Two of these go on a parallel gripper that handles oily steel bushes, 50 mm outside, 40 mm bore and 70 mm long. The same pair must enter a bush and spread in its bore, and at other times close on its outside.

Each jaw offers a flat top, 16 mm wide and 13 mm long in the direction of travel. Measured from the jaw's inner end, two M3 threads lie 3.8 mm out and 4 mm either side of the middle. That inner end moves between 0.5 and 20.5 mm from the gripper's centre.

Rubber pads, 20 x 10 x 1 mm, will be glued to both gripping faces. The force is 50 N a jaw, possibly at the very tip. At least 18 mm of the part must enter the bush. Make 200 a year.

Both grips set the upright's place. I put it 8.5 to 16.5 mm from the jaw's inner end. With pads, the closed pair is 2 x (0.5 + 16.5 + 1) = 36 mm across and enters the 40 mm bore. Fully open, the inner pads stand 2 x (20.5 + 7.5) = 56 mm apart and pass over 50 mm.

The finger is an L, milled from 7075 bar in two set-ups and anodised against wear. Its foot is 4 mm thick, with two 3.4 mm holes that a key reaches from above. The upright is 8 mm thick and stands 24 mm above the foot.

The outer corners have 3 mm chamfers. Without them the metal corners would touch the bore just as the pads do.

The foot is the weak place. With 50 N at the tip, 28 mm up, the section through the holes sees 1,400 / 24.5 mm³ = 57 MPa, about a tenth of the alloy's yield.

CAD program (FreeCAD, mm):

```python
"""Finger. Grips a sleeve from inside its bore, or across its outside to turn it round."""

import FreeCAD as App
import Part
from FreeCAD import Vector

FINGER_L, FINGER_W, FINGER_H, FINGER_FOOT, FINGER_T = 16.5, 16, 28, 4, 8
FINGER_HOLES = ((3.8, -4), (3.8, 4))
CLEAR = {2.5: 2.9, 3: 3.4, 4: 4.5, 5: 5.5, 6: 6.6, 8: 9, 10: 11}


def block(x, y, z):
    """A box between limits; a single number is a width about the middle."""
    spans = [s if isinstance(s, tuple) else (-s / 2, s / 2) for s in (x, y, z)]
    return Part.makeBox(*(b - a for a, b in spans), Vector(*(a for a, b in spans)))


def drilled(shape, places, d, depth):
    """Holes down the -z of each place; at a thread's diameter, tapped through."""
    return shape.cut([Part.makeCylinder(d / 2, depth, p, Vector(0, 0, -1)) for p in places])


finger = block((0, FINGER_L), FINGER_W, (0, FINGER_H))
corners = [
    e for e in finger.Edges
    if abs(e.CenterOfMass.x - FINGER_L) < 0.01 and abs(e.CenterOfMass.z - FINGER_H / 2) < 0.01
]
finger = finger.makeChamfer(3, corners)
finger = finger.cut(block((0, FINGER_L - FINGER_T), FINGER_W, (FINGER_FOOT, FINGER_H)))
finger = drilled(finger, [Vector(*at, FINGER_FOOT) for at in FINGER_HOLES], CLEAR[3], FINGER_FOOT)

result = finger.removeSplitter()
Part.show(result)
```
